A kerosene lantern's frame is held down on its pressure tank by one M4x12 screw, and this part gives that screw its thread. Heights are from the top of the tank's crown, on the lantern's axis. The crown is 1.2 mm brass, flat to 9 mm radius, with a 10.1 mm hole. The screw's head sits on a 2.5 mm plate whose underside is at 26 mm; the screw must always clamp that plate, also after the frame settles. Tightening pulls with about 440 N, and a jerk on the hanging lantern with 80 N. The tank holds kerosene at 3 bar, 6 bar at proof, and mustn't leak past the screw. Stay within 15 mm of the axis. We need 20,000 a year.

The pull is upward and so is the tank's pressure, so I put a 15 mm flange inside the tank, 3.8 mm thick. Both loads then press it against the crown, and the silver brazing mainly has to seal.

The 10 mm stem ends 24 mm above the crown, 2 mm short of the plate. If it touched the plate, the screw would tighten on the post and leave the frame loose. The screw passes 2.5 mm of plate and the 2 mm gap, and its last 7.5 mm enter the post.

The hole is blind: 3.3 mm drill, 13 mm deep, tapped for 10 mm. Its bottom lies 11 mm above the crown, so there is solid metal between screw and fuel.

It is all round work, so I turn it from free-cutting brass C360, which brazes well to the brass crown. It is nickel plated with the tank.

The part in OpenSCAD (millimetres):

```openscad
// Centre post. Heights here are from the lantern's foot; the top of the tank's crown is at CROWN_Z.

$fn = 96;

M4 = [4, 0.7];
TANK_TOP = 80;
TANK_T = 1.2;
CROWN_Z = 85;
POST_D = 10;
PLATE_Z = 111;
POST_TOP = PLATE_Z - 2;  // the stiff plate stays clear of the post, so that the screw always clamps the frame and can be taken up
CHAMFER = 0.3;
eps = 0.01;

// The tapping drill.
function core(size) = round((size[0] - size[1] + 0.01) * 10) / 10;

// A blind hole down from the top of the post.
module hole(d, depth) {
    translate([0, 0, POST_TOP - depth])
        cylinder(d = d, h = depth + eps);
}

difference() {
    rotate_extrude()
        polygon([
            [0, TANK_TOP],
            [(POST_D + 5) / 2, TANK_TOP],
            [(POST_D + 5) / 2, CROWN_Z - TANK_T],
            [POST_D / 2, CROWN_Z - TANK_T],
            [POST_D / 2, POST_TOP - CHAMFER],
            [POST_D / 2 - CHAMFER, POST_TOP],
            [0, POST_TOP]
        ]);
    hole(core(M4), 13);
    hole(M4[0], 10);
}
```
